In each wrist joint of a surgical robot arm, wires run along the axis through a steel tube. This part keeps them off the steel.

Distances are from the tube's mouth at the output end.
- The tube has a 9 mm bore and is 82 mm long. Its edges are only lightly broken.
- At 82.6 mm a fixed bush continues the way with an 8 mm bore. The wires must meet no step there.
- Two pairs pass through: 48 V wires up to AWG22 and AWG28 data wires, all fine-stranded.
- The joint turns up to 360° either way, so the wires twist and rub along the whole length.
- At the output mouth they bend sideways into an open space. In the last joint an 8.3 mm rubber bung is pressed into the mouth.
- The part must not creep out of the tube.
- 180 are needed a year.

The wires rub slowly with every turn of the joint, so the surface has to be smooth, tough and free of edges. PA6 is smooth and tough, and it comes as thin extruded sleeve that only needs cutting to length and rounding at its inner edges.

The bore is 8 mm, the same as the bush that follows, so the wires pass from one to the other without a step. It also squeezes the 8.3 mm bung. The outside is 8.9 mm. That leaves a 0.45 mm wall, and 0.05 mm all round for the adhesive that keeps the sleeve in place.

It is 82.5 mm long. One end lies flush with the tube's inner end, clear of the bush. The other stands 0.5 mm out of the output mouth, where the wires bend sideways, so they bear on nylon and not on the steel rim.

A plain square cut leaves a sharp edge at both ends of the bore, and the wires would rub on it where they bend at the output mouth and where they cross to the bush. So both inner edges have a 0.3 mm radius, free of burrs; that leaves 0.15 mm of the wall's end face.

CAD program (OpenSCAD, mm):

```openscad
// Small tube liner. The tube's mouth at the output end lies at z = -3, and z runs toward the bush.

$fn = 96;

gear_thread = 3;
bulkhead = 27.5;
stack = 15;  // length of the motor
tube = [11, 9];  // cable tube: outside, bore

FLANGE_FLOOR = -3;
SHIELD = 4.5;
LOW_POST = 20;
LINER_PROUD = 0.5;

bulkhead_top = bulkhead + 2 * gear_thread;
stator_at = bulkhead_top + 2;
shield_at = stator_at + stack + 3;
deck = shield_at + SHIELD;
bush = [tube[0] + 1.5, tube[1] - 1];  // tube bush: outside, bore
board_at = deck + LOW_POST;

// A tube from start to end, with both inner edges rounded to radius r.
module liner(outside, bore, start, end, r) {
    step = 360 / $fn;
    rotate_extrude()
        polygon(concat(
            [[outside / 2, start], [outside / 2, end]],
            [for (a = [90:step:180]) [bore / 2 + r + r * cos(a), end - r + r * sin(a)]],
            [for (a = [180:step:270]) [bore / 2 + r + r * cos(a), start + r + r * sin(a)]]
        ));
}

// both inner edges, free of burrs: the wires rub there
liner(tube[1] - 0.1, bush[1], FLANGE_FLOOR - LINER_PROUD, board_at + 1, 0.3);
```
